One end of an electrical drive box has to be closed by a panel that also carries its fans and most of its cables. The box's body is a folded steel channel, 480 mm wide and 256.5 mm high outside, with 4.56 mm outer bend radii; the panel is joined to its end for good. Two 120 × 120 × 25 mm fans with screws on a 105 mm square mount behind the panel. Four machine legs send three cables each, two legs from either side, through split grommets that need a 48 mm hole. A mains cable, a key-switch lead and a data socket each need an M25 passage. Air must flow freely, but fingers must not reach the blades. The box stands indoors on the machine's base. Six are made a year.

A flat sheet does all of this, so it is one laser-cut blank of 2.28 mm mild steel, the same metal as the body it is welded to. Its outline follows the channel, corner radii included, so the weld runs along a flush edge.

The fans go high, 174 mm above the bottom edge and 85 mm either side of the middle, and the cables stay low, where they leave toward the floor. The two 48 mm grommet holes sit near the sides, at 190 mm from the middle, so each serves the legs on its own side. The three 25.3 mm holes lie between them, 75 mm apart, which leaves room to turn their lock nuts.

The fan grilles are cut into the panel itself: fifteen slots each, 4 mm wide with 3 mm bars. About 55 cm² stays open for each fan. Nine slots of 7 mm with 5 mm bars would leave as much open, and the 12 mm test finger of IEC 60529 does not pass 7 mm, but a fingertip enters: behind slots of 6 to 8 mm ISO 13857 asks for 20 mm to the danger, and the blades turn only about 8 mm behind the panel's outer face. Such grilles would miss the need by 12 mm. For slots of 4 mm, 2 mm is enough.

The model, in CadQuery:

```python
"""Box front, its outer face on z = 0; x from its middle, y up from the floor, which lies 91.2 below its bottom edge."""

import math
import cadquery as cq

CLEAR = {3: 3.4, 4: 4.5, 5: 5.5, 6: 6.6, 8: 9, 10: 11, 16: 17.5}  # ISO 273 medium


def square(half):
    return [(half, half), (-half, half), (-half, -half), (half, -half)]


def pairs(*points):
    """Each point and its mirror image across x = 0."""
    return [(s * p[0], *p[1:]) for p in points for s in (-1, 1)]


BASE_TUBE = (50.8, 76.2, 3.2, 6)  # width, height, wall, corner radius
BASE_UNDER = 15
BASE_TOP = BASE_UNDER + BASE_TUBE[1]
BOX_X = 240
BOX_TOP = 350
BOX_T = 2.28
FAN_HOLES = square(52.5)
FANS_AT = pairs((85, 265))
GROMMET_HOLE = 48
FRONT_ENTRIES = pairs((190, 140))
GLAND_D = 25
GLAND_AT = (0, 135)
RACK_SOCKET_AT = (75, 135)
KEY_GLAND_AT = (-75, 135)

FAN_SCREWS = [(x + u, z + v) for x, z in FANS_AT for u, v in FAN_HOLES]

panel = (
    cq.Workplane("XY")
    .center(0, (BASE_TOP + BOX_TOP - BOX_T) / 2)
    .rect(2 * BOX_X, BOX_TOP - BOX_T - BASE_TOP)
    .extrude(BOX_T)
    .edges("|Z")
    .fillet(2 * BOX_T)
    .faces(">Z")
    .workplane(origin=(0, 0, 0))
    .pushPoints(FRONT_ENTRIES)
    .hole(GROMMET_HOLE)
    .pushPoints([GLAND_AT, RACK_SOCKET_AT, KEY_GLAND_AT])
    .hole(GLAND_D + 0.3)
    .pushPoints(FAN_SCREWS)
    .hole(CLEAR[4])
)

# grilles, their slots 4 wide to keep fingertips off the blades
for u in range(-49, 50, 7):
    half = round(math.sqrt(57 ** 2 - (abs(u) + 2) ** 2))
    slots = (
        cq.Workplane("XY")
        .pushPoints([(x + u, z) for x, z in FANS_AT])
        .rect(4, 2 * half)
        .extrude(BOX_T)
        .edges("|Z")
        .fillet(1.5)
    )
    panel = panel.cut(slots)

result = panel
```
